- One of three gears that run between a sun and a fixed ring gear in the drive of a prosthetic hand.
- Sun: 10 teeth, module 0.3, pressure angle 20 degrees, profile shift +0.3.
- Ring gear: 50 teeth, 3.2 mm wide, profile shift -0.3 (toward its axis).
- It turns on a hardened 3 mm pin, 4.5 mm from the sun's axis.
- Room along the pin: 3.4 mm, between a thrust washer and the planet carrier.
- The pin stands in the carrier and ends 0.6 mm short of the washer, with a 0.3 mm chamfer.
- Load: 35 N at each mesh, so 70 N on the pin, reversing with the grip; about 400 rpm on the pin.
- Grease for life, no access.
- 600 a year.

The centre distance gives the tooth count: 4.5 x 2 / 0.3 = 30 teeth in the pair, less the sun's 10, leaves 20. The sun is shifted by +0.3, so I shift this gear by -0.3 and the distance stays as it is. The outside comes to 6.42 mm.

Every tooth is pushed one way by the sun and the other way by the ring, and the teeth are tiny. I therefore hob them in 16MnCr5 and case-harden to a shallow depth, which gives a hard flank over a tough core. At 35 N on 3 mm of width the root sees roughly 140 MPa.

The gear is 3 mm wide and has 0.4 mm of float along the pin. The bore is ground to 3.03 mm after hardening, so it is round and hard against the pin. The pin's full diameter begins 0.9 mm from the washer, and the bore's chamfer takes 0.2 mm at the carrier's end, so about 2 mm of the bore bears. That makes 70 / (3 x 2) = 12 MPa, low enough to run on grease without a bush. About 1 mm of metal remains between bore and tooth roots.

The model, in CadQuery:

```python
"""Planet gear, about its own axis z. It lies from z = 11.2 to 14.2; the thrust washer's face is at 11.1 and the carrier's at 14.5."""

from math import acos, cos, degrees, pi, radians, sin, tan
import cadquery as cq


def polar(r, angle):
    return r * cos(radians(angle)), r * sin(radians(angle))


PLANET_GEAR = (0.3, 20, -0.3)
BACKLASH = 0.03
PLANET_PIN_D = 3
LOW, HIGH = 11.2, 14.2
EDGE = 0.2


def tip_radius(module, count, shift):
    return module * (count / 2 + 1 + shift)


def teeth(module, count, shift):
    """Outline of involute teeth of 20 degrees, the first on x."""
    pitch, pressure = module * count / 2, radians(20)
    base, tip, root = pitch * cos(pressure), tip_radius(module, count, shift), pitch - module * (1.25 - shift)

    def half(r):
        roll = acos(min(base / r, 1))
        return degrees((pi / 2 + 2 * shift * tan(pressure) - BACKLASH / module) / count + tan(pressure) - pressure - tan(roll) + roll)

    foot = root + 0.15 * module
    low = max(base, foot)
    mid = low + 0.45 * (tip - low)

    outline = cq.Workplane("XY", origin=(0, 0, LOW)).moveTo(*polar(foot, -half(low)))
    for middle in (360 * k / count for k in range(count)):
        outline = (
            outline.lineTo(*polar(low, middle - half(low)))
            .threePointArc(polar(mid, middle - half(mid)), polar(tip, middle - half(tip)))
            .threePointArc(polar(tip, middle), polar(tip, middle + half(tip)))
            .threePointArc(polar(mid, middle + half(mid)), polar(low, middle + half(low)))
            .lineTo(*polar(foot, middle + half(low)))
            .threePointArc(polar(root, middle + 180 / count), polar(foot, middle + 360 / count - half(low)))
        )
    return outline.close()


tip = tip_radius(*PLANET_GEAR)
bore = (PLANET_PIN_D + 0.03) / 2
over = 0.3  # the blank stands out past the tips, its chamfers running on

# Half the section of the blank, with chamfers at the tips and the bore
blank = (
    cq.Workplane("XZ")
    .polyline([
        (bore + EDGE, LOW),
        (tip - EDGE, LOW),
        (tip + over, LOW + EDGE + over),
        (tip + over, HIGH - EDGE - over),
        (tip - EDGE, HIGH),
        (bore + EDGE, HIGH),
        (bore, HIGH - EDGE),
        (bore, LOW + EDGE),
    ])
    .close()
    .revolve(360, (0, 0, 0), (0, 1, 0))
)

result = teeth(*PLANET_GEAR).extrude(HIGH - LOW).intersect(blank)
```
